One side of a portal column is still open behind a short folded return. This part closes it and makes the column a box. Measure from the column's front face and the top of its foot plate.

- The folded return ends 80 mm behind the front.
- Foot plate below; beam underside at 582 mm, the beam reaching 310 mm back, its lower rear edge rounded to 18 mm.
- Back wall: its outer face starts 470 mm back at the foot, leans to 310 mm at a height of 362 mm, then stands upright, with a 250 mm radius between.
- A 6 mm haunch cheek is welded on 289.5 mm behind the front, over the top 150 mm.
- The column carries 4.5 kN down and 2.3 kN sideways; assume this wall may take all the downward load.
- Painted, indoors.
- Required: 60 a year.

All edges meet neighbours but for one corner, so the outline follows them: 390 mm deep at the foot, 230 mm at the beam, with the 250 mm radius where the lean ends. At the top rear corner the beam's edge curves away over the last 18 mm, and the gap grows to 18 mm. The weld to the beam stops there; the 212 mm before it, as a fillet with a 4 mm throat, would take the whole 4.5 kN at 5.3 MPa. That is strong enough, but the corner stays open, so the plate as drawn doesn't quite close the side. Its top edge must rise along the beam's curve to 5 mm above the rest, where the plate is still 5.5 mm wide, and be welded there too. What I choose is a flat plate and its thickness.

Laser cutting suits this. It gives the curved edge at no extra setup, and the back wall can follow it without gaps. The material is S235, for welding.

At 6 mm the narrow upper part has 230 x 6 = 1,380 mm² of section. The whole 4.5 kN would press it with only 3.3 MPa. A thinner plate would carry that too, but the haunch cheek is 6 mm and pushes on this wall near its rear edge. Equal thickness lets both take the same fillet weld without burning through. I leave out holes and folds, since nothing passes through this side.

CAD program (OpenSCAD, mm):

```openscad
// Column side.

$fn = 360;

BASE_BOTTOM = 210;
TUBE_H = 280;
BASE_TOP = BASE_BOTTOM + TUBE_H;
PAD_T = 24;
PAD_TOP = BASE_TOP + PAD_T;
COLUMN_T = 6;
COLUMN_RETURN = 80;
COLUMN_Z = PAD_TOP + PAD_T;
COLUMN_FOOT = 470;
COLUMN_WAIST = 362;
FLARE_R = 250;
BEAM_D = 310;
BEAM_BOTTOM = 1120;
COLUMN_H = BEAM_BOTTOM - COLUMN_Z;

// Points of an arc from angle a0 to a1, both ends included.
function arc(center, r, a0, a1) =
    let (n = ceil($fn * abs(a1 - a0) / 360))
    [for (i = [0:n])
        let (a = a0 + (a1 - a0) * i / n)
        center + r * [cos(a), sin(a)]];

module column_side_view(front) {
    // The flare leans out from the waist to the foot and is tangent to both edges.
    lean = atan2(COLUMN_FOOT - BEAM_D, COLUMN_WAIST);
    flare_center = [BEAM_D + FLARE_R, COLUMN_WAIST + FLARE_R * tan(lean / 2)];

    polygon(concat(
        [[front, 0], [COLUMN_FOOT, 0]],
        arc(flare_center, FLARE_R, 180 + lean, 180),
        [[BEAM_D, COLUMN_H], [front, COLUMN_H]]
    ));
}

module column_side() {
    rotate([90, 0, 90])
        linear_extrude(height = COLUMN_T, center = true)
            column_side_view(COLUMN_RETURN);
}

column_side();
```
